- Covers the electronics of a motor's encoder and keeps dust from its code disc.
- Datum: the rear face of the encoder board, z away from the board.
- Board: 60 mm across, 1.6 mm thick, with an 11 mm hole in its centre, on a body of the same diameter. The cap shares its M2.5 × 10 screws on a 53 mm circle at 30°, 150° and 270°; the threads start under the board and are 7.5 mm deep.
- Socket on the board: 16 × 5 mm, 6 mm high, centred at (0, 13.5). Its plug is fitted with the cap on.
- A 10 mm shaft turns through the centre at 3,000 rpm. From z = 6.9 it has flats for a spanner, which must stay free.
- Room: 66 mm diameter.
- Near live parts, in air up to about 100 °C.
- 1,500 a year.

Next to live parts I want an insulating cover that resists flame and keeps its shape when warm: PBT with 30% glass, grade V0. Window, collar and skirt come out of one moulding, which suits 1,500 a year better than machining them.

The wall is about 1.6 mm in the dome, rim and skirt. The dome, 46 mm across, rises to 6.6 mm: over the socket, yet short of the shaft's flats. Round it the flat rim takes the screw heads, and a 10 mm screw still gets 6.8 mm of thread below cap and board.

The skirt reaches 4 mm down, past the board and over the body, with 0.6 mm of play, so the screws and not the skirt place the cap. In the centre a collar stands on the board round an 11 mm hole. With the 10 mm shaft it makes a long gap of 0.5 mm that keeps out dust without rubbing.

The window leaves 0.75 mm round the socket. The dome, the skirt and the collar's outside have 2° of draft.

The model, in CadQuery:

```python
"""Encoder cap."""

import math
import cadquery as cq

CLEAR = {2.5: 2.9, 3: 3.4, 4: 4.5, 5: 5.5, 6: 6.6}
ENCODER_D = 60
BOARD_HOLE = 11
BOARD_CIRCLE = 53
CAP_WALL, CAP_R, CAP_DOME_D, CAP_H, CAP_SKIRT, CAP_DRAFT, CAP_PLAY = 1.6, 0.6, 46, 6.6, 4, 2, 0.6
CAP_COLLAR_D = 13.2  # stands on the board, and with the shaft makes a gap seal against dust
HEADER = (16, 5, 6)
HEADER_AT = 13.5


def polar(radius, angle):
    return radius * math.cos(math.radians(angle)), radius * math.sin(math.radians(angle))


def circle_of(diameter, count, start=0):
    return [polar(diameter / 2, start + 360 * i / count) for i in range(count)]


def slope(length, angle):
    return length * math.tan(math.radians(angle))


BOARD_SCREWS = circle_of(BOARD_CIRCLE, 3, 30)


def section(points, rounded, radius):
    """Half section of a round piece from (radius, z) points; the corners in rounded get the radius."""
    return (
        cq.Sketch()
        .polygon([*points, points[0]])
        .vertices()
        .filter(lambda v: any(math.dist(v.toTuple()[:2], p) < 1e-6 for p in rounded))
        .fillet(radius)
        .reset()
    )


CAP_SKIRT_R = ENCODER_D / 2 + CAP_PLAY
CAP_INSIDE = [
    (CAP_SKIRT_R + slope(CAP_SKIRT, CAP_DRAFT), -CAP_SKIRT),
    (CAP_SKIRT_R, 0),
    (CAP_DOME_D / 2 - CAP_WALL, 0),
    (CAP_DOME_D / 2 - CAP_WALL - slope(CAP_H - CAP_WALL, CAP_DRAFT), CAP_H - CAP_WALL),
    (CAP_COLLAR_D / 2 + slope(CAP_H - CAP_WALL, CAP_DRAFT), CAP_H - CAP_WALL),
    (CAP_COLLAR_D / 2, 0),
]
CAP_OUTSIDE = [
    (CAP_DOME_D / 2 - slope(CAP_H - CAP_WALL, CAP_DRAFT), CAP_H),
    (CAP_DOME_D / 2, CAP_WALL),
    (CAP_SKIRT_R + CAP_WALL, CAP_WALL),
    (CAP_SKIRT_R + CAP_WALL + slope(CAP_SKIRT + CAP_WALL, CAP_DRAFT), -CAP_SKIRT),
]
CAP_WINDOW = (HEADER[0] + 1.5, HEADER[1] + 1.5)

window = (
    cq.Workplane("XY")
    .center(0, HEADER_AT)
    .rect(*CAP_WINDOW)
    .extrude(CAP_H)
    .edges("|Z")
    .fillet(1)
)

cap = (
    cq.Workplane("XZ")
    .placeSketch(section([*CAP_INSIDE, (0, 0), (0, CAP_H), *CAP_OUTSIDE], CAP_INSIDE[1:-1] + CAP_OUTSIDE[:3], CAP_R))
    .revolve(360, (0, 0, 0), (0, 1, 0))
    .faces(">Z")
    .workplane(origin=(0, 0, 0))
    .hole(BOARD_HOLE)
    .pushPoints(BOARD_SCREWS)
    .hole(CLEAR[2.5])
    .cut(window)
)

result = cap
```
